- Removable lid of a small model deckhouse. It carries a wheelhouse, a mast and a tracking ball, and keeps out spray and waves.
- Datum: the hull's rim, and the centre line of the legs below; aft is positive. Rim corners: (±10.4, -74.2), (±52.9, -40.4), (±73.7, 50.6), (±53.8, 120).
- The rim is 7 mm wide, and wider round the screws. A 3 x 3 mm sponge ring lies in its 2 mm deep groove, inboard of all screws and of the lifting eye, and pushes up with 0.15 N/mm.
- M3 inserts, 1.5 mm below the rim in 7 mm recesses: (0, -68), (±48, -37), (±63, 30), (±61, 75), (±49, 114). An M5 lifting eye enters the hull at (0, 110), where its insert lies as deep in an 11 mm recess.
- Mast: two 6 mm tubes at (±58.5, 53), each with about 0.03 N m of wind.
- Wheelhouse: octagon of 35 mm corner radius at (0, 46), base 5.5 mm up, with a 3 mm spigot set in 2.7 mm.
- Ball: M4 thread, at (0, -45), seat 3 mm up.
- One a year.

A flat plate would bow between the screws and let the sponge leak; the longest gap is 69 mm, since the lifting eye also clamps the deck between the two stern screws. The deck is 1.5 mm thick with a lip 8 mm deep under it, just inside the hull's rim. Lip and 10 mm of plate have about 217 mm⁴, so 0.15 N/mm bends them 0.12 mm, and the sponge keeps a squeeze of about 29%.

Sintered PA12 gives lip, sockets and bosses in one piece, which suits a single deck. Paint seals it.

The mast's sockets are blind: 12 mm deep, with 1.5 mm left below. A rib joins them, and webs lead their moment toward the screws before and behind. The deck is also closed under the wheelhouse, which sits on a 4 mm coaming. Only the ball's hole leads inside, and its stud can be bonded in.

Round each screw a boss reaches 1.5 mm below the plate and seats on the insert. Tightening then stops on solid material, and the sponge isn't crushed.

CAD program (FreeCAD, mm):

```python
"""Deck. Comes off with wheelhouse and mast, to reach all inside. No hole in it leads into the hull but that of the marker's bonded stud.

A lip enters the hatch and keeps the edge flat on the gasket, between screws 69 apart at most; a rib joins the mast's sockets,
and webs lead their moment to the screws before and behind them.

z = 0 lies 1888.5 below the hull's rim; x = y = 0 is the centre line of the legs, and +y is aft."""

import math
import FreeCAD as App
import Part
from FreeCAD import Vector

SIDES = (1, -1)  # right, left
CLEAR = {2.5: 2.9, 3: 3.4, 4: 4.5, 5: 5.5, 10: 10.5}
SINK = {3: 6.7, 5: 11.2}  # heads of ISO 10642 screws
PRINT_PLAY = 0.3
LEAD_IN = 0.3
KNUCKLE_Z = 1789
DECK_Z = 1890
STEM, CHINE, BEAM, TRANSOM = (12, -104), (61, -65), (85, 40), (62, 120)
TOP_SCALE = 0.865
OUTLINE = (STEM, CHINE, BEAM, TRANSOM)
DECK_T = 1.5
RIM_Z = DECK_Z - DECK_T
LIFT_Y = 110
LIFT_PAD_D = 11
STEM_SCREW, CORNER_SCREWS, MAST_SCREWS = (0, -68, -90), ((48, -37, -32), (49, 114, 53)), ((63, 30, -13), (61, 75, 16))
DECK_SCREW_SEATS = [STEM_SCREW, *((s * x, y, 90 - s * (90 - way)) for x, y, way in CORNER_SCREWS + MAST_SCREWS for s in SIDES)]
DECK_SCREWS = [(x, y) for x, y, _ in DECK_SCREW_SEATS]
DECK_PAD_D = 7
DECK_PAD = 1.5
HATCH_RIM = 7
HATCH_CORNER = 1
RIB_T, RIB_DEPTH = 1.5, 8  # under the deck
HOUSE_Y = 46
HOUSE_SIDES = 8
SILL_R = 35
COAMING = 4
HOUSE_WALL = 2.4
FACET = math.pi / HOUSE_SIDES
DECK_MARKER_Y, MARKER_PAD, MARKER_PAD_D = -45, 1.5, 10
MAST_Y = 53
MAST_SPAN = 117
MAST_D = 6
MAST_SOCKET, SOCKET_D = 12, 11


def plan(half, inset=0.0):
    """The whole outline from its right half, drawn in by inset."""
    points = [Vector(x, y, 0) for x, y in half] + [Vector(-x, y, 0) for x, y in reversed(half)]
    face = Part.Face(Part.makePolygon(points + points[:1]))
    if inset:
        face = face.makeOffset2D(-inset, 2).Faces[0]  # 2: sharp corners
    return face


def outline_at(z):
    factor = 1 - (1 - TOP_SCALE) * max(z - KNUCKLE_Z, 0) / (DECK_Z - KNUCKLE_Z)
    return [(x * factor, TRANSOM[1] + (y - TRANSOM[1]) * factor) for x, y in OUTLINE]


def upper_form(low, high):
    """The facets that lean in from the knuckle to the deck."""
    wires = [plan(outline_at(z)).translated(Vector(0, 0, z)).Wires[0] for z in (low, high)]
    return Part.makeLoft(wires, True, True)


def deck_ears(grow):
    """The land round each deck screw and round the lifting eye, open to the deck's edge."""
    ears = []
    for (x, y, way), d in (*((seat, DECK_PAD_D) for seat in DECK_SCREW_SEATS), ((0, LIFT_Y, 90), LIFT_PAD_D)):
        r = d / 2 + grow
        angle = math.radians(way)
        out = Vector(math.cos(angle), math.sin(angle), 0)
        side = Vector(-math.sin(angle), math.cos(angle), 0) * r
        near = Vector(x, y, 0)
        far = near + out * (2 * d)
        ears.append(Part.Face(Part.Wire([
            Part.Arc(near + side, near - out * r, near - side).toShape(),
            Part.LineSegment(near - side, far - side).toShape(),
            Part.Arc(far - side, far + out * r, far + side).toShape(),
            Part.LineSegment(far + side, near + side).toShape(),
        ])))
    return ears


def hatch(inset):
    """What lies within a line that runs round the rim, that far from its edge, and passes inboard of every screw."""
    face = plan(outline_at(RIM_Z), inset + HATCH_CORNER).cut(deck_ears(inset + HATCH_CORNER)).Faces[0]
    return face.makeOffset2D(HATCH_CORNER).Faces[0]


def octagon(radius, inset=0.0):
    """The wheelhouse's outline, one corner to the bow."""
    r = radius - inset / math.cos(FACET)
    points = [Vector(r * math.cos(2 * FACET * i), HOUSE_Y + r * math.sin(2 * FACET * i), DECK_Z) for i in range(HOUSE_SIDES)]
    return Part.Face(Part.makePolygon(points + points[:1]))


deck = upper_form(RIM_Z, DECK_Z)

up = Vector(0, 0, COAMING)
coaming = octagon(SILL_R).extrude(up).cut(octagon(SILL_R, HOUSE_WALL).extrude(up))

# lip, webs and rib
rib_z = RIM_Z - RIB_DEPTH
base, up = Vector(0, 0, rib_z), Vector(0, 0, RIB_DEPTH)
lip = hatch(HATCH_RIM + PRINT_PLAY).translated(base).extrude(up)
lip = lip.makeChamfer(LEAD_IN, [e for e in lip.Edges if e.CenterOfMass.z < rib_z + 0.001])
web_length = MAST_SCREWS[1][1] - MAST_SCREWS[0][1]
web_width = BEAM[0] - MAST_SPAN / 2
webs = [
    Part.makeBox(web_width, web_length, RIB_DEPTH, Vector(x, MAST_Y - web_length / 2, rib_z))
    for x in (MAST_SPAN / 2, -BEAM[0])
]
rib = Part.makeBox(2 * BEAM[0], RIB_T, RIB_DEPTH, Vector(-BEAM[0], MAST_Y - RIB_T / 2, rib_z))
pockets = hatch(HATCH_RIM + PRINT_PLAY + RIB_T).translated(base).extrude(up).cut(webs + [rib])
lip = lip.cut(pockets)

pads, holes = [], []

# mast sockets
socket_h = MAST_SOCKET + DECK_T
bore_r = MAST_D / 2 + PRINT_PLAY
for s in SIDES:
    x = s * MAST_SPAN / 2
    pads.append(Part.makeCylinder(SOCKET_D / 2, socket_h, Vector(x, MAST_Y, DECK_Z - socket_h)))
    holes.append(Part.makeCylinder(bore_r, MAST_SOCKET, Vector(x, MAST_Y, DECK_Z - MAST_SOCKET)))
    holes.append(Part.makeCone(bore_r, bore_r + LEAD_IN, LEAD_IN, Vector(x, MAST_Y, DECK_Z - LEAD_IN)))

# marker
pads.append(Part.makeCylinder(MARKER_PAD_D / 2, MARKER_PAD, Vector(0, DECK_MARKER_Y, DECK_Z)))
holes.append(Part.makeCylinder(CLEAR[4] / 2, DECK_T + MARKER_PAD + 2, Vector(0, DECK_MARKER_Y, RIM_Z - 1)))

# deck screws
pad_h = DECK_T + DECK_PAD
sink_h = (SINK[3] - CLEAR[3]) / 2
for x, y in DECK_SCREWS:
    pads.append(Part.makeCylinder(DECK_PAD_D / 2 - PRINT_PLAY, pad_h, Vector(x, y, DECK_Z - pad_h)))
    holes.append(Part.makeCylinder(CLEAR[3] / 2, pad_h + 2, Vector(x, y, DECK_Z - pad_h - 1)))
    holes.append(Part.makeCone(CLEAR[3] / 2, SINK[3] / 2, sink_h, Vector(x, y, DECK_Z - sink_h)))

# lifting eye
pads.append(Part.makeCylinder(LIFT_PAD_D / 2 - PRINT_PLAY, pad_h, Vector(0, LIFT_Y, DECK_Z - pad_h)))
holes.append(Part.makeCylinder(CLEAR[5] / 2, pad_h + 2, Vector(0, LIFT_Y, DECK_Z - pad_h - 1)))

result = deck.fuse([coaming, lip] + pads).removeSplitter().cut(holes).removeSplitter()
Part.show(result)
```
